The user of a spectrophotometer reads the wavelength, 350 to 1,020 nm, on a disc that turns with the knob shaft, anticlockwise seen from above, by 0.4 degrees per nanometre. The disc lies on a hub round the 5.98 mm shaft, with three M3 threads on a 19 mm circle, and at 550 nm a fixed radial index line lies midway between two of them; the window with that line shows the disc from 31 to 60 mm from the axis, its underside 2.5 mm above the hub's face. A technician matches the scale to a reference filter from above, with the disc in place, and must be able to shift it by at least 10 nm either way; numbers are printed on later, and 3,000 discs are needed a year.

A reading within a few nanometres needs a long scale, so the ticks end at 59 mm from the axis, just inside the window's outer edge. There 0.4 degrees is 0.41 mm, and ticks every 5 nm stand 2.1 mm apart. They are 6 mm long, 10 mm at every tenth nanometre and 16 mm at every fiftieth. The longest ends at 43 mm, which leaves the band from 31 mm free for numbers. The scale runs clockwise, because the shaft turns the other way.

The disc is 1 mm aluminium, laser-cut to 124 mm, so its rim stays out of sight, and it clears the window by 1.5 mm. Ticks 0.2 mm wide are engraved in the set-up that cuts the bore. The 6.2 mm bore can sit 0.11 mm off centre, which misreads by 0.3 nm.

Three slots, 5 x 3.4 mm, let it turn 1 mm either way at 9.5 mm: 6 degrees, or 15 nm.

The model, in build123d:

```python
"""Dial."""

from build123d import *

CUT = Mode.SUBTRACT
M3_CLEAR = 3.4
THIN = 1
NM_LOW, NM_HIGH, NM_SET, DIAL_PER_NM = 350, 1020, 550, 0.4
SHAFT_D = 6
HUB_PCD = 19
DIAL_D, TICK_R, TICK_NM = 124, 59, 5


def knob_angle(nm):
    return (nm - NM_SET) * DIAL_PER_NM


TICKS = [(-knob_angle(nm), 16 if nm % 50 == 0 else 10 if nm % 10 == 0 else 6) for nm in range(NM_LOW, NM_HIGH + 1, TICK_NM)]
ENGRAVE = 0.3
marked = True

with BuildPart() as part:
    with BuildSketch():
        Circle(DIAL_D / 2)
        Circle(SHAFT_D / 2 + 0.1, mode=CUT)
        with PolarLocations(HUB_PCD / 2, 3, 60):  # slots for calibration
            SlotOverall(M3_CLEAR + 1.6, M3_CLEAR, rotation=90, mode=CUT)
    extrude(amount=THIN)
    if marked:
        with BuildSketch(Plane.XY.offset(THIN)):
            for length in {length for _, length in TICKS}:
                with Locations([Rot(0, 0, turn) * Pos(TICK_R - length / 2, 0) for turn, own in TICKS if own == length]):
                    Rectangle(length, 0.2)
        extrude(amount=-ENGRAVE, mode=CUT)

result = part.part
```
